The plugs of an outdoor motor driver enter through an opening in its cover. Under the circuit board there, a slot stays open to splashing water and dust. This part closes it.

- Slot: 22.4 mm wide and 3 mm high, between a flat metal plate below and the board above.
- The board is lowered on to the part from above and screwed down at four points away from the slot. It must not be bowed upward.
- The part has to stay in place on the plate before the board arrives.
- It must take up small differences in height along the slot.
- It must come apart when the board is changed.
- −20 to +40 °C outside.
- 1,000 a year.

A soft strip that is squeezed when the board goes down needs no screws and parts again easily. I use soft closed-cell foam, because open-cell foam would let water through at this squeeze. It has adhesive tape on its underside and is die-cut from sheet.

The strip is 20.4 mm long, which leaves 1 mm at each end of the 22.4 mm slot for non-setting butyl sealant. A strip of the full 22.4 mm has no extra length to press its ends against the sides of the cover's opening, and cut a few tenths of a millimetre short it lets water past. A longer one gets caught under the cover's wall as the cover is lowered, and holds it off the plate. With the length 0.4 mm out and the strip stuck on 0.3 mm off the middle, each gap is still between 0.5 and 1.5 mm, so the sealant gets in and the wall comes down clear of the foam. Butyl is laid round the sockets from outside anyway, once the cover is on. I ask the designer of that sealant to fill both gaps too: 1 mm wide, the full 3 mm from plate to board, and 1 mm deep, which is the thickness of the cover's wall. It still parts by hand, and is laid afresh when the board has been changed. Until that sealant fills them, both gaps are open to splashing water. The strip is 4.2 mm thick: 4 mm of foam on 0.2 mm of tape. In the 3 mm gap the foam gives way by 1.2 mm, or 30 %. That takes up uneven height, and the soft foam presses only lightly on the board.

It is 4 mm wide, about as wide as it is high, so it stands upright on its tape and doesn't roll over under the board. The corners are rounded by 0.5 mm.

CAD program (build123d, mm):

```python
"""Socket seal. Shuts the cover's opening under the board."""

from build123d import *

body_length = 44  # without the driver
cover_height = 11
cover_wall = 1
power_x = 4.2
power_size = (10.2, 9, 5.2)
signal_x, signal_size = -6, (8.25, 4.05, 4.25)
edge = 0.2
board_thick = 1.6
board_lift = 3
tongue_width = 22
seal_thick, seal_width, seal_corner = 4.2, 4, 0.5  # 4 of foam on its adhesive tape, squeezed by 30 %
seal_end_gap = 1  # at each end, filled with butyl sealant once the cover is on
z_board = body_length + board_lift
z_parts = z_board + board_thick
cover_opening = [
    (-tongue_width / 2 - edge, tongue_width / 2 + edge, z_parts - body_length + edge),
    (signal_x - signal_size[0] / 2 - edge, power_x + power_size[0] / 2 + edge, z_parts - body_length + signal_size[2] + edge),
    (power_x - power_size[0] / 2 - edge, power_x + power_size[0] / 2 + edge, cover_height - cover_wall)]
seal_length = cover_opening[0][1] - cover_opening[0][0] - 2 * seal_end_gap

with BuildPart() as seal:
    with BuildSketch():
        RectangleRounded(seal_length, seal_width, seal_corner)
    extrude(amount=seal_thick)

result = seal.part
```
